This is the fixed base of a small outrunner motor that drives a drone's propeller at up to 9,000 rpm. Datum: the seat on the arm's pod, z up along the shaft. M3 screws come up through the pod and reach z = 4, on the usual crossed pattern of 16 and 19 mm. Two 683 ball bearings (3 × 7 × 3 mm) carry the shaft; the turning bell begins at z = 15 over the upper one. The stator has a 9.04 mm bore, and its 8 mm stack must start at z = 5.9. Its windings hang down to z = 5 between radii of 6.3 and 10 mm. The magnet ring turns outside, 26.4 mm in bore and 28.6 across, down to z = 2.9. Three wires leave downward in a soft sleeve, 4.4 mm across, 8.3 mm from the axis. Loads are 6.7 N of thrust, 0.12 N m of torque and the stator's heat. We build 12,000 a year.

Both bearings have to share one axis, so I turn the base from bar and cut both seats in one chucking. Aluminium 6061 also takes heat out of the stator.

The stem is 9 mm across and ends at 15 mm. Each end has a 3 mm deep seat, 12 µm under the bearing's 7 mm for a press fit, and a 6 mm bore between them leaves a shoulder for each. The bearings' middles are then 12 mm apart, as far as the stem allows.

A step of 10.4 mm carries the stator at 5.9. Below it, a land 24.8 mm across rises to 4.5, which clears the windings by 0.5 mm and lets the M3 screws engage over 4 mm. The flange outside it is only 2.4 mm high, so the magnet ring passes with 0.5 mm to spare. The wires' hole is 4.2 mm, which grips the 4.4 mm sleeve.

CAD program (FreeCAD, mm):

```python
"""Motor base."""

import math
import FreeCAD as App
import Part
from FreeCAD import Vector

MOTOR_D, FLANGE_H, LAND_H, STEM_D, STEM_H = 28.6, 2.4, 4.5, 9, 15
MOTOR_HOLES = [(8, 45), (9.5, 135), (8, 225), (9.5, 315)]  # the standard M3 pattern of 16 and 19 mm, as radius and angle
LEAD_HOLE = (-8.3, 0, 4.2)
STACK_Z = 5.9


def polar(radius, degrees):
    return radius * math.cos(math.radians(degrees)), radius * math.sin(math.radians(degrees))


BEARING = (3, 7, 3)  # 683
BEARING_SEAT = BEARING[1] - 0.012
BASE_BORE = 6


def motor_base_profile():
    """The outside from the stem's end down, the underside's edge, and the bore from below, as (radius, z)."""
    r, seat, stem, bore = MOTOR_D / 2, BEARING_SEAT / 2, STEM_D / 2, BASE_BORE / 2
    outside = [(stem - 0.3, STEM_H), (stem, STEM_H - 0.3), (stem, STACK_Z), (stem + 0.7, STACK_Z), (stem + 0.7, LAND_H), (12.4, LAND_H), (12.4, FLANGE_H), (r - 0.3, FLANGE_H), (r, FLANGE_H - 0.3)]
    inside = [(seat + 0.2, 0), (seat, 0.2), (seat, BEARING[2]), (bore, BEARING[2]), (bore, STEM_H - BEARING[2]), (seat, STEM_H - BEARING[2]), (seat, STEM_H - 0.2), (seat + 0.2, STEM_H)]
    return outside, [(r, 0.3), (r - 0.3, 0)], inside


def hole(x, y, radius):
    return Part.makeCylinder(radius, STEM_H + 2, Vector(x, y, -1))


points = [Vector(x, 0, z) for x, z in sum(motor_base_profile(), [])]
profile = Part.Face(Part.makePolygon(points + points[:1]))
base = profile.revolve(Vector(0, 0, 0), Vector(0, 0, 1), 360)

holes = [hole(*polar(*position), 1.5) for position in MOTOR_HOLES]
holes.append(hole(*LEAD_HOLE[:2], LEAD_HOLE[2] / 2))
base = base.cut(holes)

result = base
Part.show(result)
```
